The second stage of a vane pump ends in a plate that carries the rotor's tail and distributes oil. Positions are (x, y) in mm from the shaft, y up.

- Iron stator: M6 ties (±48, −40) and studs (±47, 55), (±37, −52) pass through; 5 mm dowels (±42.5, −46.5). Bearing oil leaves at (0, −62); a fine jet enters the chamber at (−40, −22).
- Steel journal 21.96 mm, 157 N, 1,440 rpm.
- A 22 × 32 × 6 mm lip seal keeps the sump out.
- Oil pump on the outer face: x ±28, y −43 to 29; M4 screws (−12, 20), (10, −34); delivers at (11.5, −22), 1.8 bar.
- A sprung plunger, 9.97 mm thick and 22 mm long with a 6 mm long nose, shuts the feed at rest and spills to the sump after 3.5 mm of lift.
- Vacuum inside: no paint or zinc.
- Yearly need: 3,000.

Oil has to reach the bearings and the jet when the pump runs, and stop when it stands. The plate holds that valve within its own thickness.

It is grey iron, sand cast, ground on both faces and honed for the steel journal. Of its 18 mm, the seal seat takes 6.2 mm and an oil room 2 mm. The remaining 9.8 mm of bearing carries 157 / (22 × 9.8) = 0.7 N/mm².

The plunger's 10 mm bore runs in from the side, midway between the faces. At its floor a 4.2 mm hole is the seat. Beyond it, drillings lead to the bearing gallery and to a 0.8 mm jet, and screw plugs shut their outer ends.

The spill hole is at x 19.5, where the plunger uncovers it after 3.5 mm. It lies under the oil pump, so a 2 mm deep channel leads the oil out past the pump's edge. The same channel vents the spring's room.

The model, in CadQuery:

```python
"""End plate."""

from math import acos, cos, radians, sin, sqrt, tan
import cadquery as cq

OFFSET = 7.5
END_T = 18
STACK_HALF, DECK, KEEL = 56, 62, -73
STUDS = [(-47, 55), (47, 55), (-37, -52), (37, -52)]
TIES = [(-48, -40), (48, -40)]
PIN_D = 5
END_PINS = [(-42.5, -46.5), (42.5, -46.5)]
OIL_WAY = (0, -62)
BEARING_D = 22
SEAL_D = 32
SEAL_SEAT = 6.2
SEAL_LEAD = 0.8
SEAL_ROOM = 28
DISTRIBUTOR_Y, JET_X, JET_D, SPILL_X, SPRING_VENT_X = -22, -40, 0.8, 19.5, 38
OIL_DELIVERY = (11.5, DISTRIBUTOR_Y)
COVER_SCREWS = [(-12, 20), (10, -34)]
PLUNGER_D = 10
PLUNGER_SEAT = 9
PLUNGER_PLUG = 10
PITCH = {4: 0.7, 12: 1.75}
TAP_DRILL = {4: 3.3, 6: 5, 12: 10.2}
DRILL_POINT = 0.182  # of the diameter, at 140 degrees
LEAD = tan(radians(30))  # slope of the seal's lead-in
WAY = {"+X": (1, 0, 0), "-X": (-1, 0, 0), "-Y": (0, -1, 0), "+Z": (0, 0, 1), "-Z": (0, 0, -1)}


def on(z, *points):
    return [(x, y, z) for x, y in points]


def stack_cuts(length):
    return {"stud and tie holes": ("drill", "-Z", on(0, *STUDS, *TIES), 6.6, length)}


def plugged(name, way, mouth, depth):
    """A cross drilling that a set screw shuts."""
    return {name: ("drill", way, [mouth], TAP_DRILL[6], depth), f"{name} plug": ("thread", way, [mouth], 6, 8)}


def feed_cuts(z, up_to):
    return plugged("oil feed", "-Y", (0, KEEL, z), up_to - KEEL)


DISTRIBUTOR_MOUTH = (STACK_HALF, DISTRIBUTOR_Y, END_T / 2)
END_CUTS = stack_cuts(END_T) | feed_cuts(8.5, 1 - SEAL_ROOM / 2) | plugged("jet feed", "-X", (-STACK_HALF, DISTRIBUTOR_Y, END_T / 2), STACK_HALF) | {
    "bearing": ("hone", "+Z", on(END_T, (0, 0)), BEARING_D, END_T),
    "seal seat": ("bore", "+Z", on(END_T, (0, 0)), SEAL_D, SEAL_SEAT),
    "seal lead-in": ("lead", "+Z", on(END_T, (0, 0)), SEAL_D, SEAL_LEAD),
    "oil room": ("flat", "+Z", on(END_T, (0, 0)), SEAL_ROOM, SEAL_SEAT + 2),
    "dowel holes": ("pin", "+Z", on(END_T, *END_PINS), PIN_D, END_T),
    "oil gallery": ("drill", "-Z", on(0, OIL_WAY), 4, END_T / 2),
    "oil jet": ("drill", "-Z", on(0, (JET_X, DISTRIBUTOR_Y)), JET_D, 7),
    "distributor bore": ("ream", "+X", [DISTRIBUTOR_MOUTH], PLUNGER_D, STACK_HALF - PLUNGER_SEAT),
    "distributor thread": ("tap", "+X", [DISTRIBUTOR_MOUTH], 12, PLUNGER_PLUG + 3),
    "distributor seat": ("drill", "+X", [(PLUNGER_SEAT, DISTRIBUTOR_Y, END_T / 2)], 4.2, PLUNGER_SEAT - 1),
    "delivery, spill and vent": ("drill", "+Z", on(END_T, OIL_DELIVERY, (SPILL_X, DISTRIBUTOR_Y), (SPRING_VENT_X, DISTRIBUTOR_Y)), TAP_DRILL[4], 6),
    "cover screws": ("tap", "+Z", on(END_T, *COVER_SCREWS), 4, 9)}


def cut_holes(body, table):
    """Takes the features of a hole table out of the body."""
    for kind, way, at, d, depth in table.values():
        inward = cq.Vector(*WAY[way]) * -1
        for p in at:
            if kind == "lead":
                body = body.cut(cq.Workplane(obj=cq.Solid.makeCone(d / 2 + depth * LEAD, d / 2, depth, cq.Vector(*p), inward)))
                continue
            mouth = cq.Workplane(cq.Plane(origin=p, normal=WAY[way]))
            body = body.cut(mouth.circle(d / 2).extrude(-depth))
            if kind == "tap":
                core = cq.Workplane(cq.Plane(origin=p, normal=WAY[way]))
                body = body.cut(core.circle(TAP_DRILL[d] / 2).extrude(-(depth + 3 * PITCH[d])))
            point_d, point_depth = d, depth
            if kind == "ream":
                point_d, point_depth = round(d - 0.2, 1), depth + 1
                core = cq.Workplane(cq.Plane(origin=p, normal=WAY[way]))
                body = body.cut(core.circle(point_d / 2).extrude(-point_depth))
            if kind in ("drill", "ream", "pin"):
                tip = cq.Solid.makeCone(point_d / 2, 0, DRILL_POINT * point_d, cq.Vector(*p) + inward * point_depth, inward)
                body = body.cut(cq.Workplane(obj=tip))
    return body


def stack_outline(z, top=DECK + 3):
    """Square above; below it follows the bore, with a keel for the oil gallery and an ear each side."""
    keel_r = OIL_WAY[1] - KEEL
    ear_r = STACK_HALF - TIES[1][0]
    blend_r = 5

    # flank of the keel, tangent to the bore's circle and the keel's
    lean = acos((STACK_HALF - 0.5 - keel_r) / (-OFFSET - OIL_WAY[1]))
    normal = cq.Vector(sin(lean), -cos(lean), 0)
    along = cq.Vector(-cos(lean), -sin(lean), 0)
    keel = cq.Vector(*OIL_WAY, 0) + normal * keel_r

    # ear, a slot from the tie hole to its heel
    tie = cq.Vector(*TIES[1], 0)
    heel = cq.Vector(39.5, -48, 0) * 2 - tie
    run = (tie - heel).normalized()
    out = cq.Vector(run.y, -run.x, 0) * ear_r

    # blend between flank and heel
    rise = blend_r - (heel - keel).dot(normal)
    centre = heel + normal * rise + along * sqrt((ear_r + blend_r) ** 2 - rise**2)
    blend_flank = centre - normal * blend_r
    blend_heel = heel + (centre - heel) * (ear_r / (ear_r + blend_r))

    right = [(v.x, v.y) for v in (keel, blend_flank, blend_heel, heel + out, tie + out)]
    left = [(-x, y) for x, y in right]
    return (
        cq.Workplane("XY", origin=(0, 0, z))
        .moveTo(-STACK_HALF, top)
        .lineTo(-STACK_HALF, TIES[0][1])
        .radiusArc(left[4], -ear_r)
        .lineTo(*left[3])
        .radiusArc(left[2], -ear_r)
        .radiusArc(left[1], blend_r)
        .lineTo(*left[0])
        .radiusArc(right[0], -keel_r)
        .lineTo(*right[1])
        .radiusArc(right[2], blend_r)
        .radiusArc(right[3], -ear_r)
        .lineTo(*right[4])
        .radiusArc((STACK_HALF, TIES[1][1]), -ear_r)
        .lineTo(STACK_HALF, top)
        .close()
    )


def iron_blank(length):
    """A sand casting, parted at half its length and drafted both ways."""
    half = stack_outline(length / 2).extrude(length / 2, taper=1.1)
    return half.union(half.mirror("XY", (0, 0, length / 2)))


length = END_T
table = END_CUTS

# the deck is machined flat
above_deck = cq.Workplane("XY").box(4 * STACK_HALF, 20, 3 * length).translate((0, DECK + 10, length / 2))
part = cut_holes(iron_blank(length).cut(above_deck), table)

# spill channel
channel = (
    cq.Workplane("XY", origin=((SPILL_X + SPRING_VENT_X) / 2, DISTRIBUTOR_Y, END_T))
    .slot2D(SPRING_VENT_X - SPILL_X + 5, 5)
    .extrude(-2)
)

result = part.cut(channel)
```
